We need 100 connectors a year to join an air hose to the hub of a soft rubber gripper.

The hub's flat top is z = 0, and the hose comes down on the z axis. The hub is very soft silicone. It has a 5.6 mm hole through a 2 mm roof, opening into an air pocket 6 mm across and 3 mm high. Air channels leave the pocket's sides over its full height and must stay open. The hub's edge comes in to 9.2 mm from the axis at three crotches between the fingers.

The hose is soft PVC, 6 mm outside and 4 mm bore. It needs a definite stop and an unbroken 4 mm passage.

Pupils swing the gripper by its hose: allow a 10 N pull plus 0.5 bar of air, 11.4 N in all. It also falls 0.75 m to the floor and is washed in soapy water.

Soft rubber peels from a small joint, so the pull has to be spread. A 20 mm flange, 3 mm thick, has a recess beneath it, 16 mm across and 0.5 mm deep, for silicone adhesive. That gives 173 mm² round the spigot, or 11.4 / 173 = 0.066 MPa. A dovetail groove locks the adhesive in, as silicone holds poorly to PETG. Outside the recess, the rim keeps 1.2 mm of contact at the crotches.

The 6 mm spigot is gripped by the 5.6 mm hole. Being 2 mm long, it leaves the channels free.

The boss holds a socket 6.2 mm across and 6 mm deep, with 0.1 mm a side for cement. Its drill-point seat stops the hose over the 4 mm passage.

Printing it solid, boss down, forms the undercut groove without a special tool. The recess and groove then open upward and need no support; only the flange's overhang round the boss does. PETG takes a fall better than brittle PLA. Socket and passage are then drilled.

The part in CadQuery (millimetres):

```python
"""Fitting. A flange with a tapered boss above and a spigot below; the hose stops on the seat between socket and passage."""

import math

import cadquery as cq

ROOF_T = 2
TUBE_BORE = 4
FLANGE_D = 20
FLANGE_T = 3
BOSS_H = 6
BOSS_FOOT_D = 10
BOSS_TOP_D = 8.5
SOCKET_D = 6.2  # the 6 mm hose, with 0.1 a side for its cement
PASSAGE_D = TUBE_BORE  # through the flange and the spigot
SEAT_ANGLE = 118  # the socket ends in the drill's point
LEAD_IN = 0.3
SPIGOT_D = 6  # it centres the fitting in the roof and keeps adhesive out of the passage
SPIGOT_L = ROOF_T  # it leaves the channels' mouths free
BED_D = 16
BED_T = 0.5
KEY_D = 11  # the groove's middle
KEY_W = 3  # at its floor
KEY_NECK = 2.2  # its straight mouth leaves blunt lips
KEY_H = 1
KEY_ANGLE = 60  # flanks to floor


def bed_section():
    """The recess and the dovetail over it, upright beside the spigot, with the roof on z = 0."""
    return (
        cq.Sketch()
        .push([((SPIGOT_D + BED_D) / 4, BED_T / 2)])
        .rect((BED_D - SPIGOT_D) / 2, BED_T)
        .reset()
        .push([(KEY_D / 2, BED_T + KEY_H / 2)])
        .trapezoid(KEY_W, KEY_H, KEY_ANGLE, angle=180)
        .rect(KEY_NECK, KEY_H)
        .reset()
        .clean()
    )


boss = cq.Solid.makeCone(BOSS_FOOT_D / 2, BOSS_TOP_D / 2, BOSS_H, pnt=cq.Vector(0, 0, FLANGE_T))

seat_depth = SOCKET_D / 2 / math.tan(math.radians(SEAT_ANGLE / 2))
socket = (
    cq.Workplane("XZ")
    .polyline(
        [
            (0, FLANGE_T - seat_depth),
            (SOCKET_D / 2, FLANGE_T),
            (SOCKET_D / 2, FLANGE_T + BOSS_H),
            (0, FLANGE_T + BOSS_H),
        ]
    )
    .close()
    .revolve(360, (0, 0), (0, 1))
)

bed = cq.Workplane("XZ").placeSketch(bed_section()).revolve(360, (0, 0), (0, 1))

result = (
    cq.Workplane("XY")
    .circle(FLANGE_D / 2)
    .extrude(FLANGE_T)
    .faces("<Z")
    .workplane()
    .circle(SPIGOT_D / 2)
    .extrude(SPIGOT_L)
    .faces("<Z")
    .edges()
    .chamfer(LEAD_IN)
    .union(cq.Workplane(obj=boss))
    .faces(">Z")
    .workplane()
    .hole(PASSAGE_D)  # passage below, socket above
    .cut(socket)
    .faces(">Z")
    .edges(cq.selectors.RadiusNthSelector(0))
    .chamfer(LEAD_IN)
    .cut(bed)
)
```
